Design a fixed-pitch propeller for a six-rotor drone that turns anticlockwise seen from above.

- Lift: 9 N at 11,000 rpm, for no more than 0.16 N m. It can reach 12,400 rpm on a fresh battery.
- The next motor's axis is 275 mm away, with a propeller of the same size.
- It sits on a 12 mm face, over a boss 8 mm in diameter and 5 mm high with two flats 7 mm apart, which turns it. Around that face the motor's top, 28 mm across, lies only 0.5 mm lower; it turns with the propeller, and the blades must clear it.
- A washer, 12 mm outside and 6.4 mm inside, clamps it from above with about 1.7 kN. The washer must bear on the propeller and not on the boss.
- Owners break them, so they must be cheap to replace.
- 60,000 a year go into kits.

Two blades of 110 mm radius leave 55 mm to the neighbour's tips. The pitch is 114 mm from 35 mm radius outward, so the blade flattens from 27 degrees there to 9 at the tip and doesn't stall. By estimate this gives 9 N for 0.13 N m; a thrust stand must confirm it.

At 60,000 a year it is moulded in glass-filled nylon. The trailing edge is left 0.8 mm thick so that the mould fills. Thickness falls from 4.2 mm near the hub to 1.1 mm at the tip, and the root's edges flare into the hub without a notch, because the pull of each blade, an estimated 370 N at 12,400 rpm, passes there. In sharp inside corners between the hub and the blade's upper and lower faces, glass-filled nylon would start to crack and a blade could fly off, so both corners have a 0.5 mm radius across the middle 9 mm of the root. About 1 mm at each edge stays sharp. The hub's wall runs more along the pull than across it there, but a spin test above 12,400 rpm must show that no crack starts.

The hub is 12.5 mm across and 6 mm high, 1 mm more than the boss. Its bore has 0.15 mm of play and flats to match. Plastic enters through a disc across the top of the bore, which an 8.5 mm drill removes, so no gate mark lies under the washer. The washer presses on 56 mm², at 30 MPa.

The model, in CadQuery:

```python
"""Propeller CCW."""

from math import atan2, degrees, pi, radians, tan
import cadquery as cq

BOSS_D = 8
BOSS_FLATS = 7
HUB_D, HUB_H, HUB_PLAY = 12.5, 6, 0.15
GATE_T, GATE_DRILL_D = 1.2, 8.5  # a disc gate closes the top of the bore and is drilled out, so that no vestige lies under the washer
ROOT_ROUND, ROOT_ROUND_HALF = 0.5, 4.5  # radius between the hub and the blade's upper and lower faces, and how far it runs to either side
BLADE_Z = 2.1
TRAILING_T = 0.8  # blunt, so that the mould fills
BLADE_PITCH, ROOT_ANGLES = 114, (2, 9, 16, 26)
BLADE_PLAN = [  # radius, leading edge, trailing edge, height of the chord on the radial line, thickness
    (1.5, 5.7, -5.9, -0.5, 4.3),  # the root flares into the hub, so that its edges leave no notch
    (7, 5.1, -4.8, -0.5, 4.2),
    (12, 5.6, -4.1, -0.4, 3.7),
    (22, 7.4, -4.2, -1.5, 3.3),
    (35, 9.4, -4.8, -2.2, 2.8),
    (50, 11, -7.5, -2, 2.5),
    (65, 11.4, -9.2, -1.7, 2.2),
    (80, 10.4, -9.4, -1.4, 1.9),
    (93, 8.6, -8.2, -1.1, 1.6),
    (102, 6.7, -6.6, -0.9, 1.4),
    (107, 4.6, -5.2, -0.8, 1.2),
    (110, 1.6, -3, -0.8, 1.1),
]
BLADE_ANGLES = [*ROOT_ANGLES, *(degrees(atan2(BLADE_PITCH, 2 * pi * row[0])) for row in BLADE_PLAN[len(ROOT_ANGLES):])]
BLADE = [(*row[:4], angle, row[4]) for row, angle in zip(BLADE_PLAN, BLADE_ANGLES)]
AEROFOIL = [(1, 0), (0.8, 0.45), (0.55, 0.87), (0.3, 1), (0.12, 0.83), (0.03, 0.46)]  # share of chord from the nose, share of thickness
CAMBER_SHARE = 0.85
BOTTOM = (True, True, False)


def chord_z(station, y, hand):
    return BLADE_Z + station[3] + hand * y * tan(radians(station[4]))


def propeller_moulding(hand):
    """The propeller as it leaves the mould; hand 1 turns anticlockwise seen from above, -1 clockwise."""
    sections = []
    for station in BLADE:
        r, lead, trail, _, _, thick = station

        def skin_point(along, share, side):
            y = hand * (lead + (trail - lead) * along)
            land = TRAILING_T * along / 2
            swell = (thick - TRAILING_T * AEROFOIL[3][0]) * share * (CAMBER_SHARE if side > 0 else 1 - CAMBER_SHARE)
            return y, chord_z(station, y, hand) + side * (land + swell)

        points = [*(skin_point(*p, 1) for p in AEROFOIL), skin_point(0, 0, 1), *(skin_point(*p, -1) for p in reversed(AEROFOIL))]
        sections.append(cq.Workplane("YZ", origin=(r, 0, 0)).spline(points).close().val())
    blade = cq.Workplane(obj=cq.Solid.makeLoft(sections))
    blades = blade.union(blade.rotate((0, 0, 0), (0, 0, 1), 180))

    zone = cq.Workplane().box(HUB_D + 4 * ROOT_ROUND, 2 * ROOT_ROUND_HALF, 4 * HUB_H)
    # the middle of the root, rounded on its own, clear of the blade's thin edges
    core = (  # taller than the hub until the corners are rounded
        cq.Workplane()
        .circle(HUB_D / 2)
        .extrude(3 * HUB_H / 2, both=True)
        .rotate((0, 0, 0), (0, 0, 1), 90)
    )
    corner = cq.Vector(HUB_D / 2 + 0.1, ROOT_ROUND_HALF - 0.1, HUB_H)
    root = (
        blades.union(core)
        .intersect(zone)
        .edges(cq.selectors.BoxSelector(-corner, corner))
        .fillet(ROOT_ROUND)
        .intersect(cq.Workplane().box(2 * HUB_D, HUB_D, HUB_H, centered=BOTTOM))
    )

    bore = (
        cq.Workplane()
        .circle((BOSS_D + HUB_PLAY) / 2)
        .extrude(HUB_H - GATE_T)
        .intersect(cq.Workplane().box(BOSS_FLATS + HUB_PLAY, HUB_D, HUB_H, centered=BOTTOM))
    )
    hub = cq.Workplane().circle(HUB_D / 2).extrude(HUB_H)
    return blades.union(hub).cut(zone).union(root).cut(bore)


def drill_point(d):
    return d / 2 / tan(radians(59))


hand = 1

# the gate is drilled out
r, floor = GATE_DRILL_D / 2, HUB_H - GATE_T
drill = (
    cq.Workplane("XZ")
    .polyline([(0, floor - drill_point(GATE_DRILL_D)), (r, floor), (r, HUB_H), (0, HUB_H)])
    .close()
    .revolve(360, (0, 0, 0), (0, 1, 0))
)

result = propeller_moulding(hand).cut(drill)
```
